One arm of a scissor lift under a patient couch.

- Three 40 mm pins in line, 400 apart. At the first end the arm turns on its pin, on a bush 40 × 44 × 20. The middle and far pins must be held fast in the arm.
- Load with the lift down, the arm 8.8° from level, the couch centred sideways and the patient at the far head end of its top: about 34.5 kN level and 1.7 kN down at the bush end; 51.5 kN level and 6.1 kN up at the middle; 17 kN level and 4.4 kN down at the far end. The couch also slides 250 to either side, with about 420 kg on its slides, and the lift's two outer arms are 384 apart. This adds up to 5.4 kN down at each end of the arm on that side, and 10.8 kN up at its middle.
- Room: the floor is 52 below the bush-end pin. With the lift down, a parallel arm in the same plane is 120 away, centre to centre.
- Slow movement, several times a day, for years. No regreasing.
- 80 a year.

The arm is loaded almost along its length, with its largest bending at the middle pin. I make it widest there: 92 mm, tapering to round ends of 38 mm radius. The ends clear the floor by 14 mm, and the parallel arm by about 28 mm.

It is laser-cut from 20 mm S690QL, which matches the bush's length, and painted. The bores are ground, 44 mm for the bush and 40 mm for the two fixed pins.

Each fixed pin is held by an M8 set screw: at the middle from the arm's edge, at the far end from its tip. The middle screw's hole passes through the strip beside the bore, the weakest place. There, 1.7 × 0.395 + 34.5 × 0.061 = 2.8 kN m of bending, with 34 kN along the arm, gives about 230 MPa, a third of yield.

That is with the couch centred. Slid fully to one side, it adds up to 5.4 × 0.395 = 2.1 kN m, and the stress there reaches about 360 MPa, over the 345 MPa at which 20 mm S355 yields. So S355 is too weak, and I choose S690QL, which yields at 690 MPa. The stress is then about half of yield. This steel is quenched and tempered, and a flame would soften it, so a bent arm is straightened cold.

At the bush end, 34.5 kN over the bush's 40 × 20 mm is 43 MPa.

The part in OpenSCAD (millimetres):

```openscad
// Outer arm, of S690QL: S355 would yield at the middle set screw.

$fn = 96;
eps = 0.01;

ARM = 800;
ARM_WIDE = 92;
ARM_END = 38;
ARM_BELLY = 60;
ARM_THICK = 20;
PIN_D = 40;
BUSH_D = 44;
AXLE_LOCKS = [[0, 90, (ARM_WIDE - PIN_D) / 2], [ARM / 2, 0, ARM_END - PIN_D / 2]];  // set screws in an outer arm: eye, angle, wall
bushes = 1;

eyes = [-ARM / 2, 0, ARM / 2];

module outline() {
    polygon([
        [ARM_BELLY, -ARM_WIDE / 2], [ARM / 2, -ARM_END],
        [ARM / 2, ARM_END], [ARM_BELLY, ARM_WIDE / 2],
        [-ARM_BELLY, ARM_WIDE / 2], [-ARM / 2, ARM_END],
        [-ARM / 2, -ARM_END], [-ARM_BELLY, -ARM_WIDE / 2]
    ]);
    for (x = [-ARM / 2, ARM / 2])
        translate([x, 0]) circle(r = ARM_END);
}

// A hole right through the plate
module pierce(d, x) {
    translate([x, 0, -eps])
        cylinder(d = d, h = ARM_THICK + 2 * eps);
}

// A set screw's hole, from the arm's edge through the wall into the eye
module lock_hole(d, x, angle, wall) {
    translate([x, 0, ARM_THICK / 2])
        rotate([0, 0, angle])
            translate([PIN_D / 2 - 2, 0, 0])
                rotate([0, 90, 0])
                    cylinder(d = d, h = wall + 2 + eps);
}

difference() {
    linear_extrude(ARM_THICK) outline();
    for (k = [0 : 1 : bushes - 1])
        pierce(BUSH_D, eyes[k]);
    for (k = [bushes - 1 : 1 : len(AXLE_LOCKS) - 1]) {
        lock = AXLE_LOCKS[k];
        pierce(PIN_D, lock[0]);
        lock_hole(8, lock[0], lock[1], lock[2]);
    }
}
```
